- Inner half of a toy robot's left boot, foot and shin together. It closes on an outer half round a gearbox.
- Datum: joint plane x = 0, x toward the other leg; y rearward, z from the floor.
- The other boot's space begins at x 32.
- Gearbox: 4.9 mm trunnions at y -9.5 and 38.5, z 11, from x 10.2 to 13.5. Its 22 mm wheels, 7 mm wide, touch the floor. Its motor, at y 22.8, z 46.1, reaches x 19.8.
- Toe roller: 11 x 7 mm, on a 2 mm pin at y -31.5, z 5.5, ending at x 17.5.
- Knee: 3 mm pins at (y 5, z 107) and (-9, 104) end at x 20 and must sit tight. The thigh's flank is at x 15.5; it swings 12°.
- Outer half: 5.4 mm screw posts at (y -27, z 17.5), (39, 31), (32, 78), (2, 84), ending at x -6.6, for 2.6 x 8 mm screws.
- Knee guard: snaps on from the front, with a 10.2 mm hole at (y 2, z 107) and its inner face at x 20.3. Its key, 2 mm wide across the joint plane, enters the shin's front at z 96 to 104.
- Instep plate: glued on, with 2.6 mm pegs at (y -9, z 26) and (14, 15) that reach 2.4 mm in.
- Load: 20 N sideways at z 8; the robot may also tip backward.
- 100,000 a year.

The push at the sole acts 99 mm below the knee. Over cheeks 35.7 mm apart that makes 20 x 99 / 35.7 = 55 N at a pin end. The cheeks start at x 15.7, leaving the thigh 0.2 mm, and behind a small chamfer they grip each pin over 4 mm in a 2.97 mm hole. The pressure is 55 / (3 x 4) = 4.6 MPa, which ABS carries.

Foot and shin are one moulded shell with 2 mm walls, drawn along x. Every socket points that way: 5.2 mm tubes take the trunnions, so closing the boot also fixes the gearbox. Four 8.2 mm screw tubes reach 8 mm past the joint and take the posts' ends in sockets, which line up the halves.

The sole is 2 mm above the floor, open round wheels and roller. A skid at the heel, 0.6 mm up, catches a backward lean.

CAD program (build123d, mm):

```python
"""Left boot inner. Here x runs away from the other leg, against the brief's datum, so the part lies on -x."""

import math
from functools import cache
from itertools import accumulate, pairwise
from build123d import *

WALL = 2
DRAFT, CORE_DRAFT, PIN_DRAFT = 1.5, 0.7, 0.6
PLAY, GAP, FAR = 0.2, 0.1, 45
SNUG, TIGHT, LEAD_IN = 0.04, 0.03, 0.4  # clearance of a locating fit, interference of a press fit, chamfer at a bore's mouth
PEG_D = 2.6
PILOT = 2.1
CLEAR = 2.9
POST_D, WELL_D, TUBE_D = 5.4, 5.4, 8.2
FLOOR, SPIGOT = 1.6, 1.4
SEAT = SPIGOT + FLOOR
STUD = (2, 107)
HIP, KNEE = (5, 152), (5, STUD[1])  # the pivots
FOOT = ("yzx", 0.2, (0.1, 0.62, 0.85, 0.45), (
    (-42.5, 7.5, 20, 8, 0.2, 0.4, 0.6, 0.45), (-41.5, 3, 27, 15.5, 0.15, 0.45, 0.7, 0.45),
    (-35, 2, 33, 21, 0.1, 0.5, 0.8, 0.45), (-25, 2, 36, 24, 0.1, 0.55, 0.85, 0.45),
    (-12, 2, 39, 27), (2, 2, 41, 29, 0.1, 0.74, 0.85, 0.35), (22, 2, 35, 30, 0.1, 0.76, 0.85, 0.35), (42, 2, 28, 30, 0.1, 0.7, 0.85, 0.45),
    (55, 2, 23, 27), (57, 3, 15, 19, 0.15, 0.5, 0.8, 0.5)))
SHIN = ("zyx", 0.1, (0.24, 0.2, 0.4, 0.45), (
    (12, -7.5, 53, 22), (26, -7.7, 54, 22), (38, -4.5, 47, 22.3), (52, 2, 50, 22.3), (66, -2, 50, 22.5), (83, -11, 45, 23),
    (93, -18, 37, 20, 0.2, 0.22, 0.4, 0.45), (102, -21, 28, 20, 0.22, 0.22, 0.45, 0.45),
    (110, -21, 25, 20, 0.22, 0.2, 0.45, 0.45), (122, -21, 24, 20, 0.22, 0.18, 0.45, 0.45)))
TONGUE_AT, TONGUE_R, TONGUE_X = (-1, 37), 15, 7
ANKLE, ANKLE_TOP, ANKLE_R, ANKLE_X = (32, 29), (29, 38), 11, 25
SHIN_DIMPLES = [(15, 62 + 6 * k) for k in range(3)]
CALF_SCOOP = [(14, 99), (23, 97.5), (30, 88), (12, 86), (9, 92)]
SHIN_MOUTH = [(-30, 108.5), (2, 108.5), (14, 104), (40, 101), (40, 130), (-30, 130)]
EAR_R, CHEEK_X, STUD_D, STUD_X = 9.5, 15.7, 10, 21.5
GUARD_KEY = (-1, 1, 96, 104)  # keeps the knee guard from turning on its studs
HEEL_SKID = [(49.5, 3), (51, 0.6), (53.4, 0.6), (54.6, 3)]  # catches the robot when it leans back
TOE_GROOVE = [(-38.5, 5), (-36.5, 5), (-37.3, 13), (-36, 22), (-38, 22), (-39.3, 13)]
INSTEP_PEGS = [(-9, 26), (14, 15)]
BOOT_SCREWS, BOOT_SUNK = [(-27, 17.5), (39, 31), (32, 78), (2, 84)], 8
PIN_D = 3
LINK_STEP = (-14, -3)
LINK_TOP, LINK_FOOT = ((y + LINK_STEP[0], z + LINK_STEP[1]) for y, z in (HIP, KNEE))
KNEE_PIN_L = 40
WHEEL_D = 22
AXLE_D = 2
WHEEL_YS = (-9.5, 38.5)
ROLLER = (-31.5, 5.5)
ROLLER_W = 7
ROLLER_PIN_L = 35
LID_X = 10.2
TRUNNION_D = 5
WHEELS = [(y, WHEEL_D / 2) for y in WHEEL_YS]


def point(axes, *values):
    """A point from its coordinates in the order of axes, such as "zyx"."""
    return Vector(*(values[axes.index(k)] for k in "xyz"))


def eased(rows, count):
    """Rows at even steps along the smooth line that the given rows steer."""
    for _ in range(4):
        cuts = [[u + f * (v - u) for u, v in zip(a, b)] for a, b in pairwise(rows) for f in (0.25, 0.75)]
        rows = [rows[0], *cuts[1:-1], rows[-1]]
    run = [0, *accumulate(math.dist(a[:4], b[:4]) for a, b in pairwise(rows))]
    out = []
    for s in (run[-1] * i / (count - 1) for i in range(count)):
        k = max(k for k in range(len(rows) - 1) if run[k] <= s)
        out.append([u + (s - run[k]) / (run[k + 1] - run[k]) * (v - u) for u, v in zip(rows[k], rows[k + 1])])
    return out


def edge_at(fine, column, way, at, grow):
    """One edge of the outline at a place, moved out by grow square to itself."""
    reach = []
    for a, b in pairwise(fine):
        slope = (b[column] - a[column]) / (b[0] - a[0])
        foot = min(max(at + grow * way * slope / math.hypot(1, slope), a[0]), b[0])
        if abs(foot - at) <= abs(grow) + 1e-9:
            reach.append(way * (a[column] + slope * (foot - a[0])) + math.copysign(math.sqrt(max(grow ** 2 - (foot - at) ** 2, 0)), grow))
    return way * (max(reach) if grow > 0 else min(reach))


@cache
def skin(form, grow=0.0, side=1, past=False):
    """One side of a sculpted body, grown or shrunk by grow. It stands on its parting plane; a room, or with past, it runs 1 beyond."""
    axes, soft, bevels, rows = form
    rows = [(*row, *bevels)[:8] for row in rows]
    fine, lean, wires = eased(rows, 120), math.tan(math.radians(DRAFT)), []
    first, last = rows[0][0] - min(grow, 0), rows[-1][0] + min(grow, 0)
    for at, *sizes, c0, c1, s0, s1 in eased(rows, 3 * len(rows) - 3):
        share = (at - rows[0][0]) / (rows[-1][0] - rows[0][0])
        at = first + share * (last - first)
        u0, u1, h = (edge_at(fine, column, way, at, grow) for column, way in ((1, -1), (2, 1), (3, 1)))
        runs, feet = [], []
        for c, s, moved in ((c0, s0, sizes[0] - u0), (c1, s1, u1 - sizes[1])):
            run, rise = c * (sizes[1] - sizes[0]), (1 - s) * sizes[2]
            half = math.atan2(rise, run) / 2
            runs.append(max(run + moved * (1 - math.tan(half)), 0.3))
            feet.append(min(max(h - rise - (h - sizes[2]) * (1 - math.tan(math.pi / 4 - half)), 0.15 * h), h - 0.3))
        fit = min(1, 0.92 * (u1 - u0) / sum(runs))
        corners = [(u0 - lean, -1), (u0 + lean * feet[0], feet[0]), (u0 + fit * runs[0], h),
                   (u1 - fit * runs[1], h), (u1 - lean * feet[1], feet[1]), (u1 + lean, -1)]
        poles = [(a[0] + f * (b[0] - a[0]), a[1] + f * (b[1] - a[1])) for a, b in pairwise(corners) for f in (soft, 1 - soft)]
        poles = [point(axes, at + lean * (1 - 2 * share) * w, u, side * w) for u, w in (corners[0], *poles[1:-1], corners[-1])]
        wires.append(Wire([Edge.make_bspline(poles, [0, 0, *range(9), 8, 8], 2), Edge.make_line(poles[-1], poles[0])]))
    body = Solid.make_loft(wires)
    return body if past or grow < 0 else body.split(Plane((0, 0, 0), z_dir=point(axes, 0, 0, side)))


ORDER = {"x": "xyz", "y": "yxz", "z": "zxy"}


def along(axis, at, place, way=1):
    """The location whose z axis runs along an axis through at, the two other coordinates."""
    return Plane(point(ORDER[axis], place, *at), point(ORDER[axis], 0, 1, 0), point(ORDER[axis], way, 0, 0)).location


def rod(axis, at, d, start, end, draft=0.0):
    """A round boss or core pin, d across at start and widening toward end by its draft."""
    length, plane = abs(end - start), Plane(along(axis, at, start, math.copysign(1, end - start)))
    return Solid.make_cone(d / 2, d / 2 + length * math.tan(math.radians(draft)), length,
                           plane) if draft else Solid.make_cylinder(d / 2, length, plane)


def bore(axis, at, d, mouth, end):
    """A cored hole, d across at its mouth and narrowing toward its end."""
    return rod(axis, at, d, mouth, end, -PIN_DRAFT)


def lead_in(axis, at, d, mouth, way, size=LEAD_IN):
    """The chamfer at the mouth of a hole that runs on that way."""
    return turned(axis, at, [(0, mouth), (d / 2 + size, mouth), (d / 2 - GAP, mouth + way * (size + GAP)), (0, mouth + way * (size + GAP))])


def tube(axis, at, d, inside, start, end):
    return rod(axis, at, d, start, end, CORE_DRAFT).cut(bore(axis, at, inside, start, end))


def ring_groove(axis, at, outer, inner, floor):
    return turned(axis, at, [(inner + 0.3, floor), (outer - 0.3, floor), (outer, floor + 0.7),
                             (outer, floor + 2), (inner, floor + 2), (inner, floor + 0.7)])


def rect(u0, u1, v0, v1):
    return [(u0, v0), (u1, v0), (u1, v1), (u0, v1)]


def widened(points, grow):
    """A polygon that runs anticlockwise, with its sides moved out by grow."""
    if sum(a[0] * b[1] - b[0] * a[1] for a, b in zip(points, points[1:] + points[:1])) < 0:
        points = points[::-1]
    ways = [(Vector(b) - Vector(a)).normalized().rotate(Axis.Z, -90) for a, b in zip(points, points[1:] + points[:1])]
    return [Vector(p) + (a + b) * (grow / (1 + a.dot(b))) for p, a, b in zip(points, ways[-1:] + ways, ways)]


def outline(*shapes, grow=0.0):
    """A sketch of polygons and circles (u, v, r), grown all round by grow, and of ready faces."""
    with BuildSketch() as sketch:
        for shape in shapes:
            if isinstance(shape, list):
                Polygon(*widened(shape, grow), align=None)
            elif isinstance(shape, tuple):
                with Locations(shape[:2]):
                    Circle(shape[2] + grow)
            else:
                add(shape)
    return sketch.sketch


def capsule(a, b, r):
    with BuildSketch() as sketch:
        with Locations(((a[0] + b[0]) / 2, (a[1] + b[1]) / 2)):
            SlotCenterToCenter(math.dist(a, b), 2 * r, rotation=math.degrees(math.atan2(b[1] - a[1], b[0] - a[0])))
    return sketch.sketch


def prism(axis, start, end, *shapes, draft=0.0, grow=0.0):
    """An outline extruded along an axis; it narrows toward end by its draft."""
    with BuildPart() as part:
        extrude(outline(*shapes, grow=grow), abs(end - start), dir=(0, 0, 1), taper=draft)
        if (end < start) != (axis == "y"):
            mirror(about=Plane.XY, mode=Mode.REPLACE)
    return along(axis, (0, 0), start, -1 if axis == "y" else 1) * part.part


def stencil(axis, side, *shapes, grow=0.0):
    """An outline drawn out from the parting plane through all of one side, with draft."""
    return prism(axis, -2 * side, side * FAR, *shapes, draft=CORE_DRAFT, grow=grow)


def turned(axis, at, profile):
    """A profile of (radius, place) revolved about an axis."""
    with BuildPart() as part:
        with BuildSketch(Plane.XZ):
            Polygon(*profile, align=None)
        revolve(axis=Axis.Z)
    return along(axis, at, 0) * part.part


def cut(*tools):
    add(list(tools), mode=Mode.SUBTRACT)


def less(solid, *tools):
    with BuildPart() as part:
        add(solid)
        cut(*tools)
    return part.part


def screw_boss(axis, at, side, head, sunk=0, root=FAR):
    """A screw's boss in the half on that side: a tube under the head, or the post that the thread bites into.
    The two meet sunk deep in the post's half."""
    return rod(axis, at, TUBE_D, -side * sunk, side * root, CORE_DRAFT) if head else tube(axis,
        at, POST_D, PILOT, side * (sunk - SPIGOT), side * root)


def screw_well(axis, at, side, seat=SEAT):
    return [rod(axis, at, WELL_D, side * seat, side * FAR, CORE_DRAFT), rod(axis, at, CLEAR, side * (seat - SEAT - 1), side * (seat + 1))]


def screw_ends(axis, spots, side, head, sunk=0):
    """Each post's spigot stands in a socket of the tube, and locates the halves."""
    for at in spots:
        if bool(sunk) == head:
            add(screw_boss(axis, at, side, head, sunk, 0))
        if head:
            cut(*screw_well(axis, at, side, SEAT - sunk), rod(axis, at, POST_D + PLAY, side * (SPIGOT - sunk), -side * (sunk + 1), 3))


def peg_holes(axis, spots, start, end):
    return [rod(axis, at, PEG_D + GAP, start, end) for at in spots]


@cache
def boot_body(grow=0.0):
    """Foot and shin are one shell, with a tongue over the instep and a boss at the ankle."""
    start = -1 if grow < 0 else 0
    with BuildPart() as body:
        add([skin(FOOT, grow), skin(SHIN, grow)])
        r, x = TONGUE_R + grow, TONGUE_X + grow
        add(turned("x", TONGUE_AT, [(0, start), (r, start), (r - 0.2, x - 2.5), (r - 2.5, x), (0, x)]))
        add(prism("x", 10, ANKLE_X + grow, capsule(ANKLE, ANKLE_TOP, ANKLE_R + 1.3 + grow), draft=5))
    return body.part


def knee_stud():
    """Its front is a ramp for the knee guard, its rear the catch."""
    (y, z), r = STUD, STUD_D / 2
    ramp = prism("z", z - STUD_D, z + STUD_D,
                 [(20.3, y - r - 0.5), (STUD_X + 0.4, y - 0.5), (FAR, y - 0.5), (FAR, y - r - 0.5)])
    return less(turned("x", STUD, [(0, 19), (r, 19), (r, STUD_X), (r - 1.5, STUD_X + 0.1), (0, STUD_X + 0.1)]), ramp)


def boot_openings():
    mouth = less(stencil("x", 1, SHIN_MOUTH), rod("x", STUD, 2 * EAR_R - 0.4, -3, FAR, CORE_DRAFT))
    wheels = [prism("x", -2, 7.9, rect(y - 9.5, y + 9.5, -2, 5.2), draft=2) for y in WHEEL_YS]
    _, x, low, high = GUARD_KEY
    key = prism("x", -2, x + PLAY, rect(-24, -15, low - 0.25, high + 0.25), draft=CORE_DRAFT)
    return [mouth, key, *wheels, prism("x", -2, ROLLER_W / 2 + 0.4, rect(ROLLER[0] - 6, ROLLER[0] + 6, -2, 6), draft=2)]


@cache
def boot_half(inner):
    """The half on +x. Its screws go in from the inner side."""
    with BuildPart() as room:
        add(boot_body(-WALL))
        cut(*(screw_boss("x", at, 1, inner, BOOT_SUNK) for at in BOOT_SCREWS))
        cut(*(tube("x", at, TRUNNION_D + 3, TRUNNION_D + PLAY, LID_X + GAP, FAR) for at in WHEELS))  # gearbox seats
        cut(rod("x", ROLLER, 5, ROLLER_W / 2 + PLAY, FAR, CORE_DRAFT))
        cut(*(rod("x", at, PIN_D + 2 * WALL, CHEEK_X, FAR, CORE_DRAFT) for at in (KNEE, LINK_FOOT)))
    with BuildPart() as boot:
        add(boot_body())
        add([knee_stud(), prism("x", 0, 12, HEEL_SKID, draft=CORE_DRAFT)])
        cut(room.part)
        cut(*boot_openings())
        if not inner:
            cut(ring_groove("x", ANKLE, ANKLE_R - 1, ANKLE_R - 3.2, ANKLE_X - 0.7))
        cut(less(prism("x", 3, FAR, TOE_GROOVE, CALF_SCOOP, *((*at, 1.4) for at in SHIN_DIMPLES)), skin(FOOT, -0.6), skin(SHIN, -0.6)))
        # Both pins are pressed 4.3 deep into the cheek; the knee guard covers the link pin's end
        cut(rod("x", KNEE, PIN_D - TIGHT, 0, KNEE_PIN_L / 2 + GAP), rod("x", LINK_FOOT, PIN_D - TIGHT, 0, FAR))
        cut(*(lead_in("x", at, PIN_D, CHEEK_X, 1, 0.3) for at in (KNEE, LINK_FOOT)))
        cut(rod("x", ROLLER, AXLE_D + SNUG, ROLLER_PIN_L / 2 + GAP, 0, PIN_DRAFT))
        cut(*peg_holes("x", INSTEP_PEGS, 14, FAR))
        screw_ends("x", BOOT_SCREWS, 1, inner, BOOT_SUNK)
    return boot.part


piece = boot_half(True)
plane = Plane.YZ

with BuildPart() as part:
    mirror(piece, about=plane)

result = part.part
```
